A patrol robot blows its warm air out through a grille in its rear cover, and this part leads the air there from a 120 mm fan so that none returns inside. Take the outer face of the fan's mounting panel and the fan's axis as datum. The fan's four M4 screws stand on a 105 mm square and go in through the panel from outside. The cover is round about the robot's upright axis, with an inside radius of about 227 mm, and the panel's face is 181.9 mm from that axis. Its grille has six level slots, 6.35 mm high at 19 mm pitch and 80, 108, 120, 120, 108 and 80 mm long, centred 4 mm above the fan; a short drain slot lies 58 mm below the fan's axis. The cover comes off outward and must not be fixed to this part. Rain may drift in. 60 a year.

The far end has to follow a curved cover and the near end a flat panel, at 60 a year. Laser-sintered PA12 gives that shape without a tool.

A round tube suits both ends. Its bore is 128 mm, wider than the fan, so that it takes in the grille, all but about 1 mm at the ends of the top row. Its axis lies 2 mm above the fan's, halfway to the grille's. The bore's floor then lies within 1 mm of the drain slot's lower edge, so most water that drifts in can run out, as the gap at the rim is sealed.

The outer rim is cut to the cover's own curve, 1 mm short of it. The cover therefore comes off freely, but left open the gap misses the need that no air returns: round about 400 mm of rim it comes to 4 cm², against 39 cm² of grille, so about a tenth of the air leaks back inside, and water can drip down there too. A soft closed-cell silicone sponge cord, 2 mm thick, is therefore glued all along the rim with silicone adhesive. The cover only presses on it, squeezes it to 1 mm and still comes off freely; the cord keeps touching until the cover stands 1 mm further out than drawn. The tube is about 44 mm long in the middle and shorter at the sides.

Four corners of a 120 mm square, 2 mm thick, remain outside the tube as ears. The fan's own screws hold them, so no others are needed.

The model, in CadQuery:

```python
"""Fan duct. Leads what the fan blows from its mounting panel to the grille.
The origin is on the robot's upright axis at floor level, with z up and the rear at +y: the panel's outer face is at y = 181.9, and the fan's axis at x = 0, z = 703."""

import cadquery as cq

WALL = 3
SEAM = 1
EGG = [(112, 280), (137, 299), (162, 324), (181, 355), (204, 420), (223, 517), (230, 660), (225, 807), (208, 927), (184, 1040), (167, 1098), (157, 1128)]  # radius, height
THIN = 1.9
SERVICE_Y = 180
FAN = 120
FAN_Z = 703
FAN_HOLES = 52.5
DUCT_WALL = 2
DUCT_R = 66
DUCT_Z = 705
FAR = 400  # reaches past any cover
SIDES = (1, -1)
CLEAR = {3: 3.4, 4: 4.5, 5: 5.5, 6: 6.6, 8: 9}  # ISO 273 clearance holes


def corners(x, y, at=(0, 0)):
    return [(at[0] + i * x, at[1] + j * y) for i in SIDES for j in SIDES]


def egg(inset=0, steps=18):
    """The body, with its outline moved inwards by `inset`."""
    meridian = cq.Edge.makeSpline([cq.Vector(r, z) for r, z in EGG])
    along = [k / steps for k in range(steps + 1)]
    points = [meridian.positionAt(t) + cq.Vector(0, 0, 1).cross(meridian.tangentAt(t)) * inset for t in along]
    ways = [
        meridian.tangentAt(0) * ((points[1] - points[0]).Length * steps),
        meridian.tangentAt(1) * ((points[-1] - points[-2]).Length * steps),
    ]
    low, high = points[0], points[-1]
    return (
        cq.Workplane("XZ")
        .spline(points, tangents=ways, parameters=along, scale=False)
        .lineTo(0, high.y)
        .lineTo(0, low.y)
        .close()
        .revolve(360, (0, 0), (0, 1))
    )


FAN_SCREWS = corners(FAN_HOLES, FAN_HOLES, (0, FAN_Z))

duct = (
    cq.Workplane("XZ", origin=(0, SERVICE_Y + THIN, 0))
    .moveTo(0, FAN_Z)
    .rect(FAN, FAN)
    .extrude(-DUCT_WALL)
    .edges("|Y")
    .fillet(6)
    .moveTo(0, DUCT_Z)
    .circle(DUCT_R)
    .extrude(-FAR)
    .moveTo(0, DUCT_Z)
    .circle(DUCT_R - DUCT_WALL)
    .cutBlind(-FAR)
    .pushPoints(FAN_SCREWS)
    .circle(CLEAR[4] / 2)
    .cutBlind(-DUCT_WALL)
    .intersect(egg(WALL + SEAM))  # the rim: a 2 mm sponge cord, glued on all round, closes the gap to the cover
)

result = duct
```
